A tube that houses a slip ring needs sealing at both ends against a hose jet, IP66, from -30 to +60 °C. One pattern for both ends, please.

On the tube's axis: each end face is 27.94 mm outside with a 16 mm bore, and sits in a round recess of 28 mm. Metal spacers beside the tube hold the gap between end face and recess floor at 0.8 mm, whatever the screws do. In the middle of each recess floor is a wire hole of 14 mm.

At the upper end the slip ring's flange, 24 mm across, lies flush in the tube's face and has no fastening of its own; your part must hold it down. The joint is opened only for repair. Two per robot make 200 a year.

With the gap fixed at 0.8 mm, a 1 mm sheet is squeezed by a fifth. That seals without asking much of the screws, and nobody can overtighten it. Silicone keeps its spring through the cold and heat of the gallery.

The ring is 27.6 mm outside, 0.2 mm clear of the recess all round, so it drops in flat. Its 16 mm hole matches the tube's bore and keeps rubber away from the wires. What the squeeze displaces can move inward.

At the upper end the ring lies over the slip ring's flange from 16 to 24 mm across and over the tube's own face beyond that. One ring therefore clamps the flange and seals the joint. Laser cutting from sheet suits 200 a year and needs no tool.

CAD program (CadQuery, mm):

```python
"""Neck gasket."""

import cadquery as cq

GASKET = 1
NECK_D = 28
NECK_BORE = 16


def make_neck_gasket():
    """The upper one also clamps the slip ring's flange."""
    return (
        cq.Workplane("XY")
        .circle((NECK_D - 0.4) / 2)
        .circle(NECK_BORE / 2)
        .extrude(GASKET)
    )


result = make_neck_gasket()
```
